- One-way flap over a drain in the tail of an underwater pool cleaner. The pump's suction, 0.03 bar, holds it shut; when the machine is lifted out, 50 mm of water behind it must push it open.
- Datum: the middle one of three posts in a level row.
- Seat: a flat upright recess, 95 mm wide, from 25.5 mm below the row to 5.5 mm above it, with corners of 2.4 mm radius.
- Drain windows in the seat: three, each 26 mm wide, 29 mm apart, from 6 to 20.5 mm below the row.
- Posts: 5.6 mm across, 34 mm apart, 1.3 mm high. A steel strip, 88 x 8 mm, is screwed down on them.
- Chlorinated or salt water, and sun.
- 60,000 a year.

The flap has to be limp enough for a little water to open it, yet cover three windows against suction. I cut it from 1.5 mm silicone sheet, which stays soft in pool water. A flat outline needs only a steel-rule die.

It measures 93 x 29.6 mm, which leaves 1 mm to the recess at the sides and below, so it can't jam. It laps the windows by 4 mm below and 4.5 mm at the sides.

The posts are 1.3 mm high, so the strip pinches the sheet by 0.2 mm and can't crush it further. The three holes are 5.6 mm, the size of the posts, and keep the flap in place. It bends freely below the strip. With silicone of about 2 MPa stiffness, 50 mm of water moves its lower edge by some 9 mm.

The model, in CadQuery:

```python
"""Drain flap."""

import cadquery as cq

DRAIN_W = 95
DRAIN_Z = (33, 64)
FLAP_T = 1.5
FLAP_SCREW_Z = 58.5
FLAP_SCREWS = (-34, 0, 34)

flap = (
    cq.Workplane("XY")
    .center(0, (DRAIN_Z[0] + DRAIN_Z[1]) / 2 - FLAP_SCREW_Z + 0.3)
    .rect(DRAIN_W - 2, DRAIN_Z[1] - DRAIN_Z[0] - 1.4)
    .extrude(FLAP_T)
    .edges("|Z")
    .fillet(2.5)
    .faces(">Z")
    .workplane(origin=(0, 0, 0))
    .pushPoints([(s, 0) for s in FLAP_SCREWS])
    .hole(2 * 2.8)
)

result = flap
```
